Each end of a robot's drive link is an eye with a sealed roller bearing. Something must keep the bearing from walking out of the eye.

- The eye's bore is 80 mm. The bearing's outer ring rests on a shoulder inside, and its outer face lies 8 mm below the eye's face.
- The eye is about 114 mm across and has four M5 threads, 10 mm deep, on a 97 mm circle.
- The outer ring may be touched only outside 72 mm diameter; the seal inside that must stay free.
- A pin's head of 48 mm turns in the middle, level with the eye's face.
- Sideways force on the bearing: 500 N at most.
- The bearing must be replaceable in the field.
- Needed: two per robot, 800 a year, for indoor use.

With only 500 N to hold, a screwed ring of aluminium 6061-T6 is ample, and it comes off with a hex key when the bearing is changed. It is turned from bar and drilled in a jig.

Its spigot is 79.96 mm across and 8 mm long, exactly the depth left above the bearing, so it reaches the outer ring as the flange meets the eye. The spigot's wall is 3.5 mm, which leaves a 73 mm bore. It therefore presses on the outer ring only, clear of the seal, and leaves 12.5 mm all round the pin's head.

The flange is 110 mm across, just inside the eye's rim, and 4 mm thick. Four 5.5 mm holes take M5 screws, each carrying 125 N at most. An M5 x 12 then has 8 mm of thread in the eye.

CAD program (CadQuery, mm):

```python
"""Link ring."""

import cadquery as cq

SLIP = 0.04  # comes off a spigot or pin
CLEAR = {3: 3.4, 4: 4.5, 5: 5.5, 6: 6.6, 8: 9, 10: 11, 12: 13.5, 16: 17.5, 20: 22}

bearing, width, circle = (40, 80, 28), 40, 97  # sealed spherical rollers: 90 kN static, against 52 at the lift drive's peak
EYE_SHOULDER = 4
RING_THICKNESS = 4

fit, outside = (bearing[1] - SLIP) / 2, circle / 2 + 6.5
reach = width - EYE_SHOULDER - bearing[2]

flange = cq.Workplane("XY").circle(outside).circle(fit - 3.5).extrude(RING_THICKNESS)
spigot = cq.Workplane("XY").circle(fit).circle(fit - 3.5).extrude(-reach)

piece = (
    flange.union(spigot)
    .faces("<Z").edges(cq.selectors.RadiusNthSelector(-1)).chamfer(0.4)
    .faces(">Z").edges(cq.selectors.RadiusNthSelector(0)).chamfer(0.4)
    .faces(">Z").edges(cq.selectors.RadiusNthSelector(-1)).chamfer(1)
)

result = (
    piece.copyWorkplane(cq.Workplane("XY", origin=(0, 0, RING_THICKNESS)))
    .polarArray(circle / 2, 45, 360, 4)
    .hole(CLEAR[5])
)
```
